- Purpose: read a carriage's front-to-back position to 0.1 mm against its moving rule.
- Datum: a shaft axis where it leaves an upright mounting face, 18 mm long and centred on the axis. The face's top is 5.5 mm above the axis.
- Mounting: M1.6 tapped holes 6 mm in front of and behind the axis, at its height.
- A 6 mm sleeve round the shaft projects 5.3 mm and is already in place; the vernier comes on from above.
- A gib screw 3 mm behind and 3.7 mm above the axis must stay reachable with a 0.7 mm hexagon key.
- The carriage travels 38 mm. Its side is 3.2 mm inward of the face and its top 10 mm above the axis.
- The rule on it is 0.6 mm thick, with 39 lines 1 mm apart, from 0 at the back to 38, and ends 5.75 mm behind its zero; its reading edge is 5.1 mm inward. The index belongs 4.5 mm in front of the axis, where it meets 0 at the carriage's front stop.
- Height limit: 13.8 mm above the axis.
- 1,500 a year, wiped with ethanol.

The lines belong beside the rule, but the only fixed face is lower down and further out. One bent strip joins the two: a leg screwed to the face and a top that reaches 4.8 mm inward. That leaves 0.3 mm to the rule's edge and 0.3 mm above the moving carriage.

I use 0.6 mm aluminium 5052 sheet, laser-cut, engraved and bent at 0.6 mm inside radius, which this alloy takes. The bare alloy stands wiping with ethanol.

The leg has a notch 6.6 mm wide, open at the bottom, so it drops over the fitted sleeve with 0.3 mm each side. A 1.2 mm hole lets the key reach the gib screw, so wear can be taken up without removing the vernier and losing its zero. The two 1.8 mm screw holes allow 0.1 mm either way to set that zero.

Ten divisions of 0.9 mm read tenths against the rule. They are centred on the shaft axis, which puts the front line 4.5 mm ahead as the index. The rule counts forward, so the tenths are counted from the back line.

Near the front stop the vernier needs rule lines behind the zero. At a reading of 0.1 mm, the vernier line that counts is 8.1 mm behind the index, so it meets a rule line 8 mm behind the zero. With the rule's 39 lines alone, some tenths below a reading of 8 mm find no line to meet. I therefore ask the rule's designer for eight more 1 mm lines behind the zero, and for an end 8.5 mm behind it, 2.75 mm further than now. That end is flush with the carriage's. The head of the rule's back screw covers part of two new lines, but leaves 0.8 mm of them in sight at the reading edge, enough to read. The vernier itself needs no change for this.

The model, in FreeCAD:

```python
"""Y vernier.

x = 0 is the shaft's axis, and +x points to the front. y = 0 is the reading edge, 4.8 mm inward of the
mounting face, and +y points inward. z = 0 is the underside of the top, 10.3 mm above the axis.
"""

import math

import FreeCAD as App
import Part
from FreeCAD import Vector

M1_6, M2, M2_5, M4 = 1.6, 2, 2.5, 4
CLEARANCE = {M1_6: 1.8, M2: 2.4, M2_5: 2.9, M4: 4.5}  # ISO 273 holes
STAGE = 5.5
DECK, SHOULDER = STAGE + 10.2, 0.5  # these two only set BED
BED = DECK - SHOULDER  # the carriage slides here
GUIDE_X = -32.3
GUIDE_Y = 17.6
GUIDE_W = 16
BOSS_W = 3.2
BOSS_X = GUIDE_X - GUIDE_W / 2 - BOSS_W
Y_GIB_DEPTH = 1.8
Y_GIB_SCREWS = (2, 17, 29, 41)
KEY_HOLE = 1.2
CARRIAGE_T = 4.5
RACK_Y = 40.1
RACK_T = 3.9
Y_RANGE = (-32, 6)
MODULE = 0.3
TEETH = 12
SHIFT = 0.4
PINION_Z = BED - RACK_T + MODULE - MODULE * (TEETH / 2 + SHIFT)
SCALE_T, TICK_W, TICK_DEPTH, TICK_L, READ_GAP = 0.6, 0.15, 0.3, (1.2, 1.7, 2.1), 0.3
Y_SCALE_X = GUIDE_X - 6.1
VERNIER_DIVISIONS = 10
VERNIER_STEP = 0.9
Y_VERNIER_L, Y_VERNIER_H, Y_VERNIER_NOTCH, Y_VERNIER_SCREWS, BEND_R = 17.5, 13, 6.6, (-6, 6), 0.6
PINION_Y = RACK_Y + (sum(Y_RANGE) + VERNIER_DIVISIONS * VERNIER_STEP) / 2
Y_VERNIER_Z = BED + CARRIAGE_T + READ_GAP
Y_VERNIER_REACH = Y_SCALE_X - READ_GAP - BOSS_X


def ticks(divisions, step):
    """Place and length of each tick of a rule that is centred on x = 0."""
    return [((i - divisions / 2) * -step, TICK_L[(i % 5 == 0) + (i % 10 == 0)]) for i in range(divisions + 1)]


def tick_marks(marks):
    return [
        Part.makeBox(TICK_W, length, TICK_DEPTH, Vector(x - TICK_W / 2, -length, SCALE_T - TICK_DEPTH))
        for x, length in marks
    ]


VERNIER_TICKS = ticks(VERNIER_DIVISIONS, VERNIER_STEP)
KEY_HOLE_AT = (PINION_Y - GUIDE_Y - Y_GIB_SCREWS[1], BED - Y_GIB_DEPTH - PINION_Z)  # from the shaft's axis

inner, outer = -Y_VERNIER_REACH, -Y_VERNIER_REACH - SCALE_T
bottom, axis = SCALE_T - Y_VERNIER_H, PINION_Z - Y_VERNIER_Z

# L-shaped section, with both bend radii about one centre
bend_y, bend_z = inner + BEND_R, -BEND_R


def section_point(y, z):
    return Vector(-Y_VERNIER_L / 2, y, z)


def bend_middle(radius):
    return section_point(bend_y - radius * math.sqrt(0.5), bend_z + radius * math.sqrt(0.5))


outer_bend = Part.Arc(
    section_point(bend_y, SCALE_T), bend_middle(BEND_R + SCALE_T), section_point(outer, bend_z)
).toShape()
inner_bend = Part.Arc(section_point(inner, bend_z), bend_middle(BEND_R), section_point(bend_y, 0)).toShape()
leg = Part.makePolygon([
    section_point(outer, bend_z),
    section_point(outer, bottom),
    section_point(inner, bottom),
    section_point(inner, bend_z),
])
shelf = Part.makePolygon([
    section_point(bend_y, 0),
    section_point(0, 0),
    section_point(0, SCALE_T),
    section_point(bend_y, SCALE_T),
])
section = Part.Wire([outer_bend] + leg.Edges + [inner_bend] + shelf.Edges)
vernier = Part.Face(section).extrude(Vector(Y_VERNIER_L, 0, 0))

# its leg straddles the sleeve, and lets a key through to a gib screw
r = Y_VERNIER_NOTCH / 2
notch_sides = Part.makePolygon([
    Vector(r, 0, axis),
    Vector(r, 0, bottom - r),
    Vector(-r, 0, bottom - r),
    Vector(-r, 0, axis),
])
notch_top = Part.Arc(Vector(-r, 0, axis), Vector(0, 0, axis + r), Vector(r, 0, axis)).toShape()
notch = Part.Face(Part.Wire(notch_sides.Edges + [notch_top])).extrude(Vector(0, outer, 0))
holes = [
    Part.makeCylinder(CLEARANCE[M1_6] / 2, -outer, Vector(u, 0, axis), Vector(0, -1, 0))
    for u in Y_VERNIER_SCREWS
]
key_hole = Part.makeCylinder(
    KEY_HOLE / 2, -outer, Vector(KEY_HOLE_AT[0], 0, axis + KEY_HOLE_AT[1]), Vector(0, -1, 0)
)
for tool in [notch, key_hole] + holes + tick_marks(VERNIER_TICKS):
    vernier = vernier.cut(tool)

result = vernier.removeSplitter()
Part.show(result)
```
